This rod links the piston of a hand-pumped ram to the moving leg of a wheel dolly.

- Its inner end seats on the piston, which has an M12 stud reaching 20 mm in.
- Its outer end seats on the leg's end plate, 1105.9 mm further out, and is held by an M12 bolt that reaches 19.6 mm in.
- It slides 700 mm through a gland with a 19.1 mm bore, an O-ring, a back-up ring and a wiper. These are pushed on over the outer end.
- Pull: up to 18.8 kN. Push: up to 8 kN, with 1049 mm standing free between gland and plate.
- The free length meets damp and grit inside an open tube.
- Yearly need: 1,000.

The seals need a hard, smooth surface that doesn't rust, so I buy ground and chromed shaft bar of hardened steel, 19.05 mm, and leave its surface as it comes. It has 0.05 mm of play in the gland.

Push decides whether a solid bar this slim will do. Taken as pinned at both ends over 1049 mm, it buckles at about 12 kN, against 8 kN. In tension, 18.8 kN on the M12 thread's 84 mm² is 223 MPa, which suits a high-strength bolt and stud.

The bar is sawn to 1105.9 mm and tapped M12 at both ends, 25 mm deep, so that neither stud nor bolt reaches the end of the thread before the faces meet.

A square edge would cut the seals as they go on. The outer end therefore has a slim ground lead-in, 3 mm long and 0.8 mm deep, which brings the tip down to 17.45 mm. The O-ring in its groove narrows to 18.0 mm, less with its tolerance. A lead-in only 0.5 mm deep would leave the tip 18.05 mm across, and its edge could still nick the ring.

The model, in CadQuery:

```python
"""Rod. The gland's rings go on over the lead-in at its outer end."""

import cadquery as cq

LEG_W = 88.9
LEG_PITCH = 1155
WIDTH = LEG_PITCH + LEG_W
BLOCK_L = 122
TANK_LAP = 6
RAM_LAP = 10
RAM_X = BLOCK_L - TANK_LAP - RAM_LAP
PISTON_L = 30
ROD_D, ROD_THREAD, ROD_TAP, ROD_LEAD, ROD_LEAD_L, ROD_X = 19.05, 12, 25, 0.8, 3, RAM_X + 2 + PISTON_L
ROD_L = WIDTH - ROD_X


def tapped(d, pitch, depth, drilled):
    """The space of a tapped hole that goes up from the origin, with its drill point."""
    core = d - pitch
    return (
        cq.Workplane("XZ")
        .polyline([
            (0, 0),
            (d / 2, 0),
            (d / 2, depth),
            (core / 2, depth),
            (core / 2, drilled),
            (0, drilled + 0.3 * core),
        ])
        .close()
        .revolve(360, (0, 0), (0, 1))
    )


def tapped_bar(d, length, thread, pitch, depth, lead, lead_l):
    bar = (
        cq.Workplane("XZ")
        .polyline([
            (0, 0),
            (d / 2, 0),
            (d / 2, length - lead_l),
            (d / 2 - lead, length),
            (0, length),
        ])
        .close()
        .revolve(360, (0, 0), (0, 1))
    )
    hole = tapped(thread, pitch, depth, depth + 3 * pitch)
    return bar.cut(hole).cut(hole.mirror("XY").translate((0, 0, length)))


result = tapped_bar(ROD_D, ROD_L, ROD_THREAD, 1.75, ROD_TAP, ROD_LEAD, ROD_LEAD_L)
```
